- Oil-tight case of a tool changer's cam gearbox; 150 a year. It holds 4.5 litres, is tested at 0.2 bar, and should be light.
- Datum: joint face to the rear plate. Positions are across/up in mm; depth runs forward, 160 at most.
- Plate: M6 screws at (±145,180), (±145,78), (±57,50), (-82,397), (120,409), (-116,345), (166,335), (-118,280), (168,280), (25,441); 8 mm dowels at (-117,312), (167,232).
- Inside: cam 228 across, axis (25,280), depth 38 to 98; gear 95 across, axis (-52.9,325); lever from (-20,386) to the output; turret on the output axis at 25 across, 105 over its rollers. Front bearing carrier: 60 spigot, 82 flange seated at depth 133.5, six M5 on 70.
- Output axis: level, 130 up, depth 68. Front face at 174 across: 100 spigot, centred at depth 67.5, six M6 on 112. Rear face at -165: M90×2 cap, O-ring on 99.5.
- Oil: M20×1.5 filler on top and level at 280 up; M12×1.5 drain below.
- Load: 4.7 kN between cam and output bearings.

The case must be light, tight and stiff between two crossed axes. I choose A356, sand-cast: iron would weigh 2.7 times as much, and 150 a year pays for a pattern but not for milling away a solid block.

It is cast joint face down, with 3° of draft and most walls about 10 mm thick. Side cores form the undersides of barrel and lugs. Fillets of 3 mm join barrel, lugs and walls. The four lugs take the clamping screws for machining and end up with M12 threads.

A 22 mm flange leaves metal under the 17 mm deep M6 threads, which stay blind so that no oil creeps out along them. The two barrel bores are parallel, the front one 0.5 mm off the output axis as its spigot asks. The oil ports get thick bosses, because a 10 mm wall is too thin for their 14 mm threads. The drain goes through the flange to the lowest edge of the floor.

The model, in build123d:

```python
"""Housing. X runs across and Y up; Z is 0 at the joint face and runs backward, so depth 68 is z = -68. Names ending in _X hold such z values, those in _Y places across; CAM_Z and OUT_Z are heights."""

from math import cos, radians, sin, tan
from build123d import *

def polar(r, angle, at=(0, 0)):
    return (at[0] + r * cos(radians(angle)), at[1] + r * sin(radians(angle)))


def circle_of(d, count, start=0, at=(0, 0)):
    return [polar(d / 2, start + 360 / count * i, at) for i in range(count)]


CAM = CAM_Y, CAM_Z = 25, 280
CAM_X, CENTRES = -68, 150
OUT_Z = CAM_Z - CENTRES
CAM_BEARING = (25, 47, 15)
CORD_DEPTH = 1.15
CORD_W = 2.15
LEAD_IN = 0.6  # a side, at 30 degrees, where a seal enters a bore
DOWEL_D, PLUG_D, PLUG_PITCH = 8, 20, 1.5
M5_DEPTH = 11
M6_DEPTH = 17
SEAT_X = 14
CASE_SCREWS = [(-145, 180), (145, 180), (-145, 78), (145, 78), (-57, 50), (57, 50), (-82, 397), (120, 409),
               (-116, 345), (166, 335), (-118, CAM_Z), (168, CAM_Z), (CAM_Y, 441)]
CASE_DOWELS = [(-117, 312), (167, 232)]
FACE_X, PAD_X, RING_X, WALL, DRAFT = -134, -138, -142, 10, 3
BODY = [(-157, 59), (167, 59), (167, 342), (85, 437), (-35, 437), (-117, 342), (-117, 229), (-157, 187)]
BODY_R, ROOM_R, EDGE_R, BLEND, SLOPE = (12, 12, 30, 45, 45, 30, 12, 12), 20, 6, 3, 20
ROOM = [(-136, 69), (136, 69), (136, 190), (157, 215), (157, 338), (80, 427), (-32, 427), (-107, 342), (-107, 225), (-136, 194)]
FLANGE = [(-162, 54), (-104, 54), (-75, 41), (75, 41), (104, 54), (172, 54), (172, 205), (177, 215), (177, 340), (135, 390), (137, 402),
          (94, 450), (-44, 450), (-104, 381), (-106, 369), (-126, 353), (-126, 229), (-162, 191)]
FLANGE_T, FLANGE_R, BOSS_D, BOSS_L = 22, 3, 22, 42
RING_D, DIMPLE, DIMPLE_D, DIMPLE_DEPTH = 120, polar(90, 30, CAM), 70, 3
STRIP, PANEL, PANEL_DEPTH = ((-143, 90), (153, 160)), ((-112, 108), (120, 146)), 3
LUG_T, LUG_R = 24, 3
TOP_LUG, TOP_HOLE = [(82, 109), (159, 109), (159, 55), (126, 55)], (139, 94)  # about the cam's axis, both sides
FOOT_Y, FOOT, FOOT_HOLE = -4, [(116, 32), (163, 32), (163, 80), (116, 80)], (148, 49)  # about FOOT_Y, both sides
LUG_HOLES = [(CAM_Y + s * TOP_HOLE[0], CAM_Z + TOP_HOLE[1]) for s in (-1, 1)] + [(FOOT_Y + s * FOOT_HOLE[0], FOOT_HOLE[1]) for s in (-1, 1)]
BARREL_D = 124
REAR_Y = -165
FRONT_Y = 174
CAP_THREAD = 90
CARRIER_BORE_L, CAP_BORE_L, TUBE_BORE_L, CASE_DOWEL_DEPTH, PORT_SEAT_D, PORT_SEAT, PORT_L = 30, 45, 55, 14, 32, 5, 14
PORTS = [((CAM_Y, 431, CAM_X), (0, 1, 0)), ((-110, CAM_Z, CAM_X), (-1, 0, 0))]  # filler with its breather, level
DRAIN, DRAIN_D, DRAIN_SEAT_D, DRAIN_L = ((0, 43, -FLANGE_T / 2), (0, -1, 0)), 12, 16, 28  # through the flange to the lowest edge of the floor
CARRIER_D = 82
CARRIER_T = 8
CARRIER_SPIGOT = 60
CARRIER_PCD = 70
CUP_Z = -1
SHIM_T = 0.5
CARRIER_X, RECESS_X = (RING_X + CARRIER_T, SEAT_X + SHIM_T), RING_X + CARRIER_T + SHIM_T
CONE_X = (CARRIER_X[0] - CUP_Z + CAM_BEARING[2], CARRIER_X[1] + CUP_Z - CAM_BEARING[2])  # back faces of the two cones
TUBE_D = 100
TUBE_PCD = 112
ECCENTRIC = 0.5
CAP_RING_D = 99.5


def section(outside, inside=()):
    """Half section of a turned piece from (diameter, z) points; solid if it has no inside."""
    inside = inside or [(0, outside[0][1]), (0, outside[-1][1])]
    return Face(Wire.make_polygon([(d / 2, 0, z) for d, z in [*outside, *inside[::-1]]]))


def band(inner, outer, z, width):
    return section([(outer, z), (outer, z + width)], [(inner, z), (inner, z + width)])


def lead_in(d):
    """The mouth of a bore that opens toward +z."""
    return Solid.revolve(section([(d, -LEAD_IN / tan(radians(30))), (d + 2 * LEAD_IN, 0)]), 360, Axis.Z)


def face_groove(d):
    return band(d - CORD_W, d + CORD_W, 0, CORD_DEPTH)


def rounded(points, radii):
    """A polygon with round corners."""
    face = Face(Wire.make_polygon(points))
    for point, r in zip(points, radii if isinstance(radii, tuple) else [radii] * len(points)):
        face = face.fillet_2d(r, [face.vertices().sort_by_distance(point)[0]])
    return face if face.normal_at().Z > 0 else -face


def corners(low, high):
    return [low, (high[0], low[1]), high, (low[0], high[1])]


def on_barrel(y, way):
    """The plane across the output axis in the housing's own coordinates."""
    return Plane((y, OUT_Z, CAM_X), x_dir=(0, 1, 0), z_dir=(way, 0, 0))


def lug_outlines():
    return [[(y + s * u, z + v) for u, v in lug] for lug, y, z in ((TOP_LUG, *CAM), (FOOT, FOOT_Y, 0)) for s in (-1, 1)]


def housing_outside(stock=0):
    """The outside as cast, with stock on the faces that are machined."""
    with BuildPart() as body:
        extrude(rounded(BODY, BODY_R), -FACE_X, dir=(0, 0, -1), taper=DRAFT)
        fillet(body.edges().group_by(Axis.Z)[0], EDGE_R)
    with BuildPart() as barrel:
        add(body.part)
        with BuildSketch(on_barrel(REAR_Y - stock, 1)):
            Circle(BARREL_D / 2)
        extrude(amount=FRONT_Y - REAR_Y + 2 * stock)
        fillet(barrel.edges(Select.NEW), BLEND)
    with BuildPart() as cast:
        add(body.part)
        extrude(rounded(FLANGE, 8), FLANGE_T, dir=(0, 0, -1), taper=2)
        fillet(cast.faces().filter_by(Plane.XY).sort_by(Axis.Z)[1].outer_wire().edges(), FLANGE_R)
        fillet(cast.faces().filter_by(Plane.XY).sort_by(Axis.Z)[1].inner_wires()[0].edges(), FLANGE_R - 1)
        with BuildPart(mode=Mode.PRIVATE) as boss:
            Cone(BOSS_D / 2 - 1.5, BOSS_D / 2, BOSS_L, align=(Align.CENTER, Align.CENTER, Align.MAX))
            fillet(boss.edges().group_by(Axis.Z)[0], FLANGE_R)
        with Locations(CASE_SCREWS[-3:]):
            add(boss.part)
        if stock:
            extrude(cast.faces().sort_by(Axis.Z)[-1], stock)
        add(barrel.part)
        for lug in lug_outlines():
            extrude(Pos(Z=PAD_X + LUG_T) * rounded(lug, LUG_R), LUG_T + stock, dir=(0, 0, -1), taper=2)
            fillet(cast.edges(Select.NEW), BLEND)
        level = lambda x: cast.faces().filter_by(Plane.XY).filter_by_position(Axis.Z, x - 0.1, x + 0.1).sort_by(SortBy.AREA)[-1]
        extrude(Pos(Z=FACE_X) * rounded(corners(*STRIP), 2 * LUG_R), FACE_X - PAD_X + stock, dir=(0, 0, -1), taper=SLOPE)
        fillet(level(FACE_X).inner_wires()[0].edges(), FLANGE_R - 1)
        extrude(Pos(Z=PAD_X + PANEL_DEPTH) * rounded(corners(*PANEL), LUG_R), PANEL_DEPTH + stock, dir=(0, 0, -1), taper=-SLOPE, mode=Mode.SUBTRACT)
        fillet(level(PAD_X + PANEL_DEPTH).edges(), FLANGE_R - 1)
        with Locations((*DIMPLE, FACE_X + DIMPLE_DEPTH / 2)):
            Cone(DIMPLE_D / 2, DIMPLE_D / 2 - 1, DIMPLE_DEPTH, mode=Mode.SUBTRACT)
        fillet(level(FACE_X + DIMPLE_DEPTH).edges(), FLANGE_R - 1)
        extrude(Pos(*CAM, FACE_X + DIMPLE_DEPTH) * Face(Wire.make_circle(RING_D / 2)), FACE_X + DIMPLE_DEPTH - RING_X + stock, dir=(0, 0, -1), taper=SLOPE)
        fillet(cast.edges(Select.NEW), BLEND)
    return cast.part


def housing_room():
    """The oil room as cored, with the bosses of the front bearing and of the ports standing in it."""
    with BuildPart() as room:
        extrude(rounded(ROOM, ROOM_R), -FACE_X - WALL, dir=(0, 0, -1), taper=DRAFT)
        fillet(room.edges().group_by(Axis.Z)[0], FLANGE_R)
        with Locations((*CAM, (FACE_X + WALL + CONE_X[0]) / 2)):
            Cone(CARRIER_D / 2 + 8, CARRIER_D / 2 + 2, CONE_X[0] - FACE_X - WALL, mode=Mode.SUBTRACT)
        with Locations([Plane(at, z_dir=way) for at, way in PORTS]):
            Cone(PORT_SEAT_D / 2, PORT_SEAT_D / 2 + 8, PORT_L, align=(Align.CENTER, Align.CENTER, Align.MAX), mode=Mode.SUBTRACT)
        fillet(room.edges(Select.NEW), BLEND)
    return room.part


with BuildPart() as housing:
    add(housing_outside())
    add(housing_room(), mode=Mode.SUBTRACT)
    with Locations(Plane((*CAM, RING_X), z_dir=(0, 0, -1))):
        CounterBoreHole(CARRIER_SPIGOT / 2, CARRIER_D / 2 + 0.5, RECESS_X - RING_X, CARRIER_BORE_L)
    with Locations(Plane((*CAM, RECESS_X), z_dir=(0, 0, -1))):
        add(lead_in(CARRIER_SPIGOT), mode=Mode.SUBTRACT)
        with Locations(circle_of(CARRIER_PCD, 6)):
            Hole(2.5, M5_DEPTH)
    with Locations([(*p, PAD_X) for p in LUG_HOLES]):  # M12
        Hole(6, LUG_T + 1)
    with Locations(CASE_SCREWS):
        Hole(3, M6_DEPTH)
    with Locations(CASE_DOWELS):
        Hole(DOWEL_D / 2, CASE_DOWEL_DEPTH)
    with Locations(on_barrel(REAR_Y, -1)):
        Hole(CAP_THREAD / 2, CAP_BORE_L)
        add(Solid.revolve(face_groove(CAP_RING_D), 360, Axis.Z).moved(Pos(Z=-CORD_DEPTH)), mode=Mode.SUBTRACT)
    with Locations(on_barrel(FRONT_Y, 1)):
        with Locations((0, ECCENTRIC)):
            Hole(TUBE_D / 2, TUBE_BORE_L)
            add(lead_in(TUBE_D), mode=Mode.SUBTRACT)
        with Locations(circle_of(TUBE_PCD, 6)):
            Hole(3, M6_DEPTH)
    for at, way in PORTS:
        with Locations(Plane(at, z_dir=way)):
            Hole(PLUG_D / 2, PORT_L + 1)
            Cylinder(PORT_SEAT_D / 2, PORT_SEAT, align=(Align.CENTER, Align.CENTER, Align.MIN), mode=Mode.SUBTRACT)
    with Locations(Plane(DRAIN[0], z_dir=DRAIN[1])):
        CounterBoreHole((DRAIN_D - PLUG_PITCH) / 2, DRAIN_D / 2, PORT_L, DRAIN_L)
        Cylinder(DRAIN_SEAT_D / 2, PORT_SEAT, align=(Align.CENTER, Align.CENTER, Align.MIN), mode=Mode.SUBTRACT)

result = housing.part
```
